This part hangs a granule spreader on a drone's hopper and roofs the gate that meters the flow. Datum: the spreader's axis on the case's deck, z up.

- Neck above: 160 mm outside, 154 inside, its end at z = 6. Its 1 mm nut heads face 90, 210 and 330° at z = 14.5; 7 mm stems screw into them from outside. A notch at 270° takes a 4 mm key pin at z = 9. The hopper's shoulder is at z = 26, and meets the neck in a 5 mm cove.
- Gate below: 82 mm radius, up to z = 2.1, with teeth to 98 mm, which sweep from 84 to 222°. A pinion of 52 mm, up to z = 2.3, sits at 120 mm radius, 153°; its screw's head, 5.7 mm across, reaches z = 4. A 161 mm felt ring, 2 mm thick, lies on the gate.
- Deck screws, 4.2 mm: at 94 mm radius, at 60, 0, -60 and -120°, and at (-132, -26) and (-132, 14).
- Case: 104 mm radius, with a bay from y = -36 to 90 that runs back to x = -209. A box stands on the bay from x = -145 rearward.

The spreader weighs up to 4 kg, and the granules over its gate, up to 0.69 m deep at 1 kg/l, press on it with up to 13 kg more. Fines and hose water get in and must get out. 200 a year.

The gate may rub on this part and fertiliser never leaves it, so it is acetal, which slides well and does not corrode. At 200 a year it is milled from plate, from below and from above, and its four radial holes are drilled from the side.

A 6 mm base follows the case and is screwed to its deck. From it rises a ring with a 162.4 mm bore, 1.2 mm clear of the neck all round, and a ledge inside under the neck's end. Three scallops give the nut heads the same play. Through the 8.5 mm wall, 7.2 mm at the scallops, go 7.3 mm holes for the stems and a tight one for the key pin. A thin lip on top centres a foam seal under the hopper's shoulder.

The underside is hollowed to z = 2.8 round gate, teeth and pinion, and deeper for the felt and the pinion's screw. Three openings, at both ends of the teeth's travel and beside the pinion, let fines and water out.

The part in build123d (millimetres):

```python
"""Collar. Takes the hopper's neck, and roofs the gate and its pinion. The case's deck is at z = 130 here."""

import math
from build123d import *

SIDES = (1, -1)  # left, right
CLEAR = {3: 3.4, 4: 4.5, 5: 5.5, 6: 6.6, 8: 9.0}
POINT = 0.3  # height of a 118 degree drill point, in diameters


def spot(place, *point):
    """A point of a placed piece, in the coordinates that it is placed in."""
    return (place * Pos(*point)).position


def way(place, *direction):
    return spot(place, *direction) - place.position


def along(at, direction):
    """A place whose z points in this direction."""
    return Plane(at, z_dir=direction).location


def hole_body(at, direction, d, depth, point=False, lead=0.0):
    profile = [(0, 0), (d / 2 + lead, 0), *([(d / 2, lead)] if lead else []), (d / 2, depth), (0, depth + POINT * d * point)]
    return along(at, direction) * Solid.revolve(Plane.XZ * Face(Wire.make_polygon(profile)), 360, Axis.Z)


def bore(*hole, **details):
    """Cuts a hole from a point along a direction, with a drill's point and a lead-in if asked."""
    add(hole_body(*hole, **details), mode=Mode.SUBTRACT)


def bores(holes):
    add([hole_body(*hole) for hole in holes], mode=Mode.SUBTRACT)


def post(*cylinder):
    """Adds a cylinder from a point along a direction."""
    posts([cylinder])


def posts(cylinders):
    add([along(at, direction) * Solid.make_cylinder(d / 2, length) for at, direction, d, length in cylinders])


def prism(faces, z0, z1, mode=Mode.ADD):
    add([Solid.extrude(Pos(0, 0, z0) * face, (0, 0, z1 - z0)) for face in (faces if isinstance(faces, list) else [faces])], mode=mode)


def outline(corners):
    """A face through corners (x, y) or (x, y, radius)."""
    flat = [c[:2] for c in corners]
    if sum(a[0] * b[1] - a[1] * b[0] for a, b in zip(flat, flat[1:] + flat[:1])) < 0:
        flat.reverse()
    face = Face(Wire.make_polygon(flat))
    for x, y, *radius in corners:
        if radius and radius[0]:
            face = face.fillet_2d(radius[0], [face.vertices().sort_by_distance((x, y, 0))[0]])
    return face


def sector(radii, middle, angle, corner):
    a, b = middle - angle / 2, middle + angle / 2
    arcs = [Edge.make_three_point_arc(polar(r, a), polar(r, middle), polar(r, b)) for r in radii]
    face = Face(Wire([*arcs, *(Edge.make_line(polar(radii[0], t), polar(radii[1], t)) for t in (a, b))]))
    face = face.fillet_2d(corner, face.vertices())
    return face if face.normal_at().Z > 0 else -face


def polar(radius, angle):
    return radius * math.cos(math.radians(angle)), radius * math.sin(math.radians(angle))


NUT_HEAD = 1
HOPPER_WALL = 3
OUTLET_X, OUTLET_D, OUTLET_Z = 95, 160, 136
NECK_ANGLES, KEY_ANGLE = (90, 210, 330), 270  # of the stems and the key pin
NECK_NUTS = [Pos(OUTLET_X, 0, 144.5) * Rot(0, 0, angle) * Pos(OUTLET_D / 2, 0, 0) * Rot(0, 90, 0) for angle in NECK_ANGLES]
SPREADER = Pos(OUTLET_X, 0, 0)
CASE_R = 104
CASE_Z = (82, 130)
DRIVE_BAY = [(0, -36), (-209, -36, 18), (-209, 90, 18), (0, 90)]
GATE_R = 82
GATE_T = 2
GATE_Z = 130.1
GATE_MODULE = 2
GATE_TEETH = 96
GATE_PINION_TEETH = 24
SERVO_ANGLE = 153
SERVO = Pos(*polar(GATE_MODULE * (GATE_TEETH + GATE_PINION_TEETH) / 2, SERVO_ANGLE), 115)
COLLAR_WALL, COLLAR_TOP, COLLAR_REAR, COLLAR_ROOM, NECK_PLAY, PINION_SCREW_ROOM = 8.5, 154, -140, 132.8, 1.2, (8, 134.5)
COLLAR_BORE = OUTLET_D + 2 * NECK_PLAY
COLLAR_LIP, COLLAR_LEAD, NECK_SEAL_Z = 167, 1.5, 152.5  # the neck's seal lies round the lip
COLLAR_HOLE = 7.3
NUT_RELIEF = (60, COLLAR_BORE / 2 + NUT_HEAD + 0.3)  # scallops in the bore leave the nuts' heads the neck's own play: diameter, and radius at the floor
KEY_PIN, ON_KEY = (4, 12), Rot(0, 0, KEY_ANGLE) * along((COLLAR_BORE / 2 + COLLAR_WALL, 0, OUTLET_Z + 3), (-1, 0, 0))
WIPER, WIPER_Z = (161, OUTLET_D - 2 * HOPPER_WALL + 1, 2), GATE_Z + GATE_T + 1.7  # outside, inside, thickness; its seat
GEAR_ROOM, DRAIN_ANGLE, PINION_DRAIN = 158, 12, 20
COLLAR_FIX = [*(polar(94, a) for a in (60, 0, -60, -120)), (-132, -26), (-132, 14)]


def case_plan(grow=0.0):
    with BuildSketch() as plan:
        Circle(CASE_R + grow)
        add(outline([(x - grow * (x < 0), y + grow * math.copysign(1, y), *(v + grow for v in r)) for x, y, *r in DRIVE_BAY]))
        fillet([v for v in plan.vertices() if abs(math.hypot(v.X, v.Y) - CASE_R - grow) < 0.01 and v.X < 0], 12 - grow)
    return plan.face()


def collar_holes():
    """For the stems, and for the key pin, which is 0.05 tight."""
    stems = [SPREADER.inverse() * nut * Pos(0, 0, NECK_PLAY + COLLAR_WALL + 1) for nut in NECK_NUTS]
    return [*((stem.position, way(stem, 0, 0, -1), COLLAR_HOLE, COLLAR_WALL + 2) for stem in stems), (spot(ON_KEY, 0, 0, -1), way(ON_KEY, 0, 0, 1), KEY_PIN[0] - 0.05, COLLAR_WALL + 2)]


def nut_reliefs():
    d, floor = NUT_RELIEF
    return [(*polar(floor - d / 2, angle), COLLAR_TOP) for angle in NECK_ANGLES]


def gear_room():
    """Round the gate, its sector and the pinion, with the three drains."""
    x, y, _ = SERVO.position
    with BuildSketch() as room:
        Circle(GATE_R + 0.75)
        add(sector((GATE_R - 6, GATE_MODULE * (GATE_TEETH / 2 + 1) + 1.5), SERVO_ANGLE, GEAR_ROOM - DRAIN_ANGLE, 3.2))
        add([sector((GATE_R - 6, CASE_R + 6), SERVO_ANGLE + s * (GEAR_ROOM - DRAIN_ANGLE) / 2, DRAIN_ANGLE, 3.2) for s in SIDES])
        with Locations((x, y)):
            Circle(GATE_MODULE * (GATE_PINION_TEETH + 3.5) / 2)
            Rectangle(PINION_DRAIN, DRIVE_BAY[-1][1] + 6 - y, align=(Align.CENTER, Align.MIN))
    return room.face()


deck, neck = CASE_Z[1], COLLAR_BORE
with BuildPart() as collar:
    prism(case_plan(), deck, OUTLET_Z)
    split(bisect_by=Plane.YZ.offset(COLLAR_REAR))
    post((0, 0, OUTLET_Z), (0, 0, 1), neck + 2 * COLLAR_WALL, NECK_SEAL_Z - OUTLET_Z)
    post((0, 0, OUTLET_Z), (0, 0, 1), COLLAR_LIP, COLLAR_TOP - OUTLET_Z)
    bore((0, 0, COLLAR_TOP), (0, 0, -1), neck, COLLAR_TOP - OUTLET_Z, lead=COLLAR_LEAD)
    bores([(centre, (0, 0, -1), NUT_RELIEF[0], COLLAR_TOP - OUTLET_Z) for centre in nut_reliefs()])
    bore((0, 0, deck), (0, 0, 1), OUTLET_D - 2 * HOPPER_WALL, 10)
    prism(gear_room(), deck, COLLAR_ROOM, Mode.SUBTRACT)
    bore((0, 0, deck), (0, 0, 1), WIPER[0], WIPER_Z - deck)
    bore((SERVO.position.X, SERVO.position.Y, deck), (0, 0, 1), PINION_SCREW_ROOM[0], PINION_SCREW_ROOM[1] - deck)
    bores([((i, j, deck), (0, 0, 1), CLEAR[4], 6) for i, j in COLLAR_FIX] + collar_holes())

result = collar.part
```
